An engine hoist stands on two long legs, each with a sliding extension that carries a front caster. One part should serve both sides: 4,000 a year. Distances run along the leg from the centre of its rear end.

- The rear end is welded to the flat front face of a rear tube, with the leg splayed 8° from square.
- A 30 mm round sleeve, parallel to the rear tube, passes through both sides at 42 mm. A stay pulls it up with 26 kN.
- An 80 mm square cross tube is welded to the inner side, centred 328 mm ahead of the rear tube's face. It pushes down with 35 kN.
- The extension, 65 mm square, reaches from 1,155 to 1,915 mm when pulled out and must slide freely after coating. An M14 screw locks it from the inner side at 1,330 mm; the weld nut's collar is 17 mm.
- The caster, at 1,865 mm, pushes up with 6.0 kN.
- No set at 150% load.

Bending at the cross tube decides the section. Its front face is 1,493 mm from the caster, so an 80 x 80 x 6 mm tube sees 6.0 kN x 1,493 mm / 38.1 cm³ = 235 MPa. S355 allows 355 / 1.5 = 237 MPa. That is barely enough, and the proof test has to confirm it.

The same tube's 68 mm bore gives the extension 1.5 mm of play a side.

At 1,375 mm long, the leg overlaps the pulled-out extension by 220 mm, 3.4 times its depth. The lock hole then lies 45 mm behind the mouth.

The rear end is sawn at 8° to meet the rear tube, and the front end square. The 30.2 mm sleeve hole is drilled 8° off square to the leg's sides, so that the sleeve stands parallel to the rear tube. Turned over, the same part makes the other leg. It is powder coated with the welded base.

CAD program (CadQuery, mm):

```python
"""Leg."""

from math import cos, radians, sin, tan
import cadquery as cq


def sind(a): return sin(radians(a))


def cosd(a): return cos(radians(a))


def tand(a): return tan(radians(a))


BASE_TUBE, BASE_WALL = 80, 6
CORNER = 10                                     # outer corner radius
BASE_HALF = BASE_TUBE / 2
SPLAY, LEG_LEN = 8, 1375
LEG_LOCK = 45                                   # lock screw, back from the mouth
WELD_NUT_HOLE = 17
SLEEVE_HOLE = 30.2
SLEEVE_LEN = 94
STAY_FOOT = 42                                  # along the leg


def bar(size, radius):
    """Square bar along x with rounded corners, overlong at the mitred end."""
    return (
        cq.Workplane("YZ", origin=(-BASE_TUBE, 0, 0))
        .rect(size, size)
        .extrude(LEG_LEN + BASE_TUBE)
        .edges("|X")
        .fillet(radius)
    )


tube = bar(BASE_TUBE, CORNER).cut(bar(BASE_TUBE - 2 * BASE_WALL, CORNER - BASE_WALL))

# mitred about z
mitre_x = BASE_TUBE * tand(SPLAY)
mitre = (
    cq.Workplane("XY")
    .polyline([
        (-2 * BASE_TUBE, -BASE_TUBE),
        (-mitre_x, -BASE_TUBE),
        (mitre_x, BASE_TUBE),
        (-2 * BASE_TUBE, BASE_TUBE),
    ])
    .close()
    .extrude(BASE_TUBE, both=True)
)

sleeve_hole = (
    cq.Workplane(cq.Plane(origin=(STAY_FOOT, 0, 0), xDir=(0, 0, 1), normal=(sind(SPLAY), cosd(SPLAY), 0)))
    .circle(SLEEVE_HOLE / 2)
    .extrude(SLEEVE_LEN / 2, both=True)
)

# through the near wall only
weld_nut_hole = (
    cq.Workplane("XZ", origin=(LEG_LEN - LEG_LOCK, -BASE_HALF, 0))
    .circle(WELD_NUT_HOLE / 2)
    .extrude(-(BASE_WALL + 2))
)

result = tube.cut(mitre).cut(sleeve_hole).cut(weld_nut_hole)
```
